We need the eye that ties a gas spring to a vehicle's frame.

Take the tip of the spring's steel end boss as datum. It is a flat face 9 mm across, on the spring's axis, and the eye is joined to it. An M8 bolt crosses the axis 22.5 mm from that face. The frame bracket has a slot 6.5 mm wide, and its floor lies 12 mm beyond the bolt centre.

The spring pulls and pushes with up to 1,200 N along its axis and swings a few degrees about the bolt as the steering column tilts. Expect mud and splashed water. Quantity: 20,000 a year.

A flat eye suits the slot, so I stamp it from 6 mm S235 strip, which leaves 0.5 mm of play and welds readily. The bolt hole is drilled afterwards to 8.2 mm, with 0.3 mm chamfers on both faces. Paint protects it.

The blank is 33 mm long and 16 mm wide. Beside the hole remain (16 - 8.2) x 6 = 47 mm², so 1,200 N gives 26 MPa. The end lies 10.5 mm beyond the bolt centre, clear of the slot's floor.

Each corner is cut by 3 mm along and 4 mm across, then rounded to 3 mm. At the joined end this leaves a flat 6 mm wide, which fits wholly on the 9 mm boss for a butt weld. That is the weakest section: 1,200 / 36 = 33 MPa. The same cuts at the far end keep the outline symmetrical, so the blank has no wrong way round.

CAD program (FreeCAD, mm):

```python
"""Base eye."""

import FreeCAD as App
import Part
from FreeCAD import Vector

EYE_L, EYE_W, EYE_T, EYE_CORNER, EYE_R = 33, 16, 6, (3, 4), 3
EYE_HOLE, EYE_HOLE_AT, HOLE_CHAMFER = 8.2, 22.5, 0.3  # it pivots on an M8 bolt


def eye_outline():
    """The base eye's corners, from its welded end toward -x."""
    long, wide = EYE_CORNER
    side = [(0, EYE_W / 2 - wide), (-long, EYE_W / 2), (long - EYE_L, EYE_W / 2), (-EYE_L, EYE_W / 2 - wide)]
    return side + [(x, -y) for x, y in reversed(side)]


points = [Vector(x, y, 0) for x, y in eye_outline()]
eye = Part.Face(Part.makePolygon(points + points[:1])).extrude(Vector(0, 0, EYE_T))
eye = eye.makeFillet(EYE_R, [e for e in eye.Edges if e.BoundBox.ZLength > EYE_T / 2])

eye = eye.cut(Part.makeCylinder(EYE_HOLE / 2, EYE_T, Vector(-EYE_HOLE_AT, 0, 0)))
rims = [e for e in eye.Edges if isinstance(e.Curve, Part.Circle) and abs(e.Curve.Radius - EYE_HOLE / 2) < 1e-6]
result = eye.makeChamfer(HOLE_CHAMFER, rims)

Part.show(result)
```
